A serving robot's frame rests on a rocking undercarriage through two pivots, one on each side. Please design the part that joins the frame to a pivot. Sizes are for the right side, from the robot's centre and the floor, y to the rear; the left is its mirror image.

Frame: two slotted bars run along x, with inner faces at y = ±80, from z = 92 to 112. Their grooves take M5 nuts. A shelf lies on top of them.

Pivot: a shoulder screw, 8 mm with M6 thread, along x at y = −48, z = 96. The undercarriage's bearing ends at x = 131 and needs 0.2 mm of play. An M5 screw at y = −24, z = 96 limits the swing.

Room: a bearing block swings up to z = 83.4 below, and a pulley starts at x = 148.

Load: 86 N down at the pivot. Twenty a year, both sides together.

The pivot sits between two bars 160 mm apart, so the part is a flat web with a flange at each end, bent from 3 mm steel and zinc plated. The screw's shoulder bears on a ring less than 1 mm wide round its hole, where aluminium, being softer, would give way sooner under the nut.

The web's inner face lies at x = 131.2. It is 20 mm high like the bars, so it stays under the shelf. In the middle it reaches down to z = 84, which leaves 12 mm of steel below the hole centres and clears the block.

The holes, 6.1 mm for the pivot and 5.5 mm for the limit screw, are repeated in the rear half. Turned round, the same part fits the left side.

Each flange is 44 mm long with two M5 holes. The near one takes 86 × 128/160 = 69 N, 28 mm from the middle of its screws: 1.9 N m on 196 mm³, or 10 MPa.

The model, in CadQuery:

```python
"""Pivot hanger. Its web's inner face lies on x = 0, its flanges point to -x."""

import cadquery as cq

SIDES = (1, -1)
CLEAR = {2.5: 2.9, 3: 3.4, 4: 4.5, 5: 5.5}  # clearance holes, ISO 273 medium
BAR = 20
FRAME_Y = 90
LOW_BAR_Z = 102
BASE_EDGE = FRAME_Y - BAR / 2
PIVOT_Y = -48
PIVOT_Z = 96
PIVOT_EAR = 12
PIVOT_HOLE = 6.1
LIMIT_ARM = 24
HANGER_T, HANGER_R, HANGER_FLANGE, HANGER_BOLTS, HANGER_SLOPE = 3, 3, 44, (20, 36), 10  # flange and bolts from the web's inner face


def bent_block(length, width, radius):
    """A block from the flanges' ends towards +x, its upright edges there rounded."""
    return (
        cq.Workplane("XY", origin=(-HANGER_FLANGE, 0, 0))
        .box(length, width, BAR, centered=(False, True, True))
        .edges("|Z and >X")
        .fillet(radius)
    )


HANGER_HOLES = ((PIVOT_Y, PIVOT_HOLE), (PIVOT_Y + LIMIT_ARM, CLEAR[5]))  # along y, diameter


def hanger_lug():
    """The web's lug round the holes for pivot and limit screw, about the middle of the low bars; both halves have these holes, so it serves on either side."""
    far, low = PIVOT_EAR - PIVOT_Y, PIVOT_Z - PIVOT_EAR - LOW_BAR_Z
    return (
        cq.Workplane("YZ")
        .polyline([(-far - HANGER_SLOPE, -BAR / 2), (-far, low), (far, low), (far + HANGER_SLOPE, -BAR / 2)])
        .close()
        .extrude(HANGER_T)
    )


hanger = (
    bent_block(HANGER_FLANGE + HANGER_T, 2 * BASE_EDGE, HANGER_R + HANGER_T)
    .cut(bent_block(HANGER_FLANGE, 2 * (BASE_EDGE - HANGER_T), HANGER_R))
    .union(hanger_lug())
)
for along, d in HANGER_HOLES:
    hanger = hanger.cut(
        cq.Workplane("YZ")
        .pushPoints([(s * along, PIVOT_Z - LOW_BAR_Z) for s in SIDES])
        .circle(d / 2)
        .extrude(HANGER_T)
    )
hanger = hanger.cut(
    cq.Workplane("XZ")
    .pushPoints([(-x, 0) for x in HANGER_BOLTS])
    .circle(CLEAR[5] / 2)
    .extrude(BASE_EDGE, both=True)
)

result = hanger
```
